- Holds a lamp in front of a spinning glass disc and a reading board behind it, at the rear of a servo motor. It may run at 85 °C.
- Datum: the motor's rear face and axis, top upward.
- Motor: 38 mm boss up to 4, with three ears out to 23.1 mm radius; on them 5.6 mm screw heads up to 6.4, at 19.5 mm radius, 90° and every 120° on; four M2.5 threads at 28.5 mm radius, 45° and every 90° on; two 2.1 mm holes at 28 mm radius, 20° and 160°.
- Rotating hub: 12 mm neck, widening to 21 at 9.1. Disc: 48 mm across, from 10.6 to 11.6.
- Reading board: underside at 14.
- Lamp board: 27 x 11 mm, from 3.1 to 4.1, centred 25 below the axis; screw holes 10 either side, 25.5 below.
- Lamp: 4.7 mm, 22 below. Two pins, 27.6 below, run on to the reading board.
- Loose wires come in at the top and must not reach the disc.
- 60,000 a year, from a mould without slides.

Lamp, disc and reader must keep their places when warm, so one moulding in PPS-GF40 carries both boards.

The floor has little room: screw heads end at 6.4 and the disc starts at 10.6. At 1.5 mm thick, from 7.2 to 8.7, it clears them by 0.8 and 1.9 mm. A 24 mm hole passes the neck, and is 1.5 mm a side wider than the hub's 21 mm part.

A 58 mm skirt stands on the motor and opens 29.5 mm wide for the lamp board. Four 6.2 mm posts run from the motor's face to 14, so long screws clamp board, post and motor in one line. Two tapered pegs, 2 mm at the root, locate it.

The lamp sits in a 4.8 mm tube. Its board hangs under two 4.6 mm bosses with 1.9 mm pilots for tapping screws. The pins pass a notch in the floor's edge, 6 mm wide and 2.9 deep.

A quarter-round wall at the top rises to 13.6 and keeps the wires out. The mould parts at the floor's back.

The part in FreeCAD (millimetres):

```python
"""Encoder holder. A floor on a skirt, with four posts for the board, a tube for the light source, two bosses for its board, and a wall that keeps the wires off the disc."""

import math
import FreeCAD as App
import Part
from FreeCAD import Vector

BRACKET_AT = 82
BRACKET_T = 4
DECK_AT = BRACKET_AT + BRACKET_T  # the motor's rear face, which is z = 0 of this part; sizes named ..._AT are distances behind the motor's mounting face
M25_HOLE = 2.9
TAPPING_PILOT = 1.9
CORE_DRAFT = 3
PEG_D = 2
PEG_L = 2.5
TRACK_R = 22
FLOOR_AT, HOLDER_WALL, HOLDER_D, HOLDER_HOLE = 93.2, 1.5, 58, 24
POST_R = 28.5
POST_D = 6.2
HOLDER_PEG_R = 28
HOLDER_PEG_ANGLES = (20, 160)
ENCODER_BOARD_AT = 100
LAMP_D = 4.7
LIGHT_BOARD_AT = 89.1
LIGHT_BOARD_T = 1
LIGHT_BOARD_W = 27
LIGHT_AT = LIGHT_BOARD_AT + LIGHT_BOARD_T
LIGHT_SCREWS = [(-10, -25.5), (10, -25.5)]
HEADER_Y = -27.6
LIGHT_SCREW_L = 8


def polar(radius, angle):
    return radius * math.cos(math.radians(angle)), radius * math.sin(math.radians(angle))


def circle_of(radius, count, first):
    return [polar(radius, first + k * 360 / count) for k in range(count)]


POST_SPOTS = circle_of(POST_R, 4, 45)
HOLDER_PEG_SPOTS = [polar(HOLDER_PEG_R, angle) for angle in HOLDER_PEG_ANGLES]
HOLDER_PARTING = FLOOR_AT + HOLDER_WALL - DECK_AT  # the back of the holder's floor


def skirt_gap():
    """Opens the holder's skirt for the light board."""
    height = FLOOR_AT - DECK_AT
    low = (LIGHT_BOARD_W + 2.5) / 2
    high = low - height * math.tan(math.radians(CORE_DRAFT))
    y = -HOLDER_D / 2 - 9
    corners = [Vector(-low, y, 0), Vector(-high, y, height), Vector(high, y, height), Vector(low, y, 0)]
    return Part.Face(Part.makePolygon(corners + corners[:1])).extrude(Vector(0, 18, 0))


r, floor, top, light, lean = HOLDER_D / 2, FLOOR_AT - DECK_AT, ENCODER_BOARD_AT - DECK_AT, LIGHT_AT - DECK_AT, 0.15

cavity = Part.makeCone(r - HOLDER_WALL, r - HOLDER_WALL - lean, floor)
cavity = cavity.makeFillet(0.6, [e for e in cavity.Edges if e.CenterOfMass.z > floor - 0.01])
opening = Part.makeCone(HOLDER_HOLE / 2 + 0.05, HOLDER_HOLE / 2, HOLDER_WALL, Vector(0, 0, floor))
holder = Part.makeCone(r - lean, r, HOLDER_PARTING).cut(cavity).cut(opening).cut(skirt_gap())

guard_base, guard_h = Vector(0, 0, HOLDER_PARTING), top - 0.4 - HOLDER_PARTING
guard = Part.makeCone(r, r - lean, guard_h, guard_base, Vector(0, 0, 1), 90)
guard.rotate(Vector(0, 0, 0), Vector(0, 0, 1), 45)
guard = guard.cut(Part.makeCone(r - HOLDER_WALL, r - HOLDER_WALL + lean, guard_h, guard_base))

added = [guard]
pillars = [
    (POST_SPOTS, POST_D, 0, top),
    (LIGHT_SCREWS, 4.6, light, light + LIGHT_SCREW_L - 0.4),
    (HOLDER_PEG_SPOTS, 3.2, 0, None),
    ([(0, -TRACK_R)], LAMP_D + 2.5, light + 1.2, None),
]
for spots, d, low, high in pillars:
    for x, y in spots:
        added.append(Part.makeCone(d / 2 - lean, d / 2, HOLDER_PARTING - low, Vector(x, y, low)))
        if high:
            added.append(Part.makeCone(d / 2, d / 2 - lean, high - HOLDER_PARTING, Vector(x, y, HOLDER_PARTING)))
for x, y in HOLDER_PEG_SPOTS:
    added.append(Part.makeCone(PEG_D / 2 - 0.15, PEG_D / 2, PEG_L, Vector(x, y, -PEG_L)))
holder = holder.multiFuse(added).removeSplitter()

for spots, d in ((LIGHT_SCREWS, TAPPING_PILOT), ([(0, -TRACK_R)], LAMP_D + 0.1)):
    for x, y in spots:
        holder = holder.cut(Part.makeCylinder(d / 2, top + 2, Vector(x, y, -1)))

bolt = M25_HOLE / 2
hole = Part.makeCone(bolt + 0.1, bolt, HOLDER_PARTING).fuse(
    Part.makeCone(bolt, bolt + 0.07, top - HOLDER_PARTING, Vector(0, 0, HOLDER_PARTING))
)
for x, y in POST_SPOTS:
    holder = holder.cut(hole.translated(Vector(x, y, 0)))

# the header pins pass here
slot = Part.makeBox(6, 5, HOLDER_WALL, Vector(-3, HEADER_Y - 1 - 2.5, floor))
slot = slot.makeFillet(1, [e for e in slot.Edges if e.BoundBox.ZLength > 1])
holder = holder.cut(slot)

result = holder.removeSplitter()
Part.show(result)
```
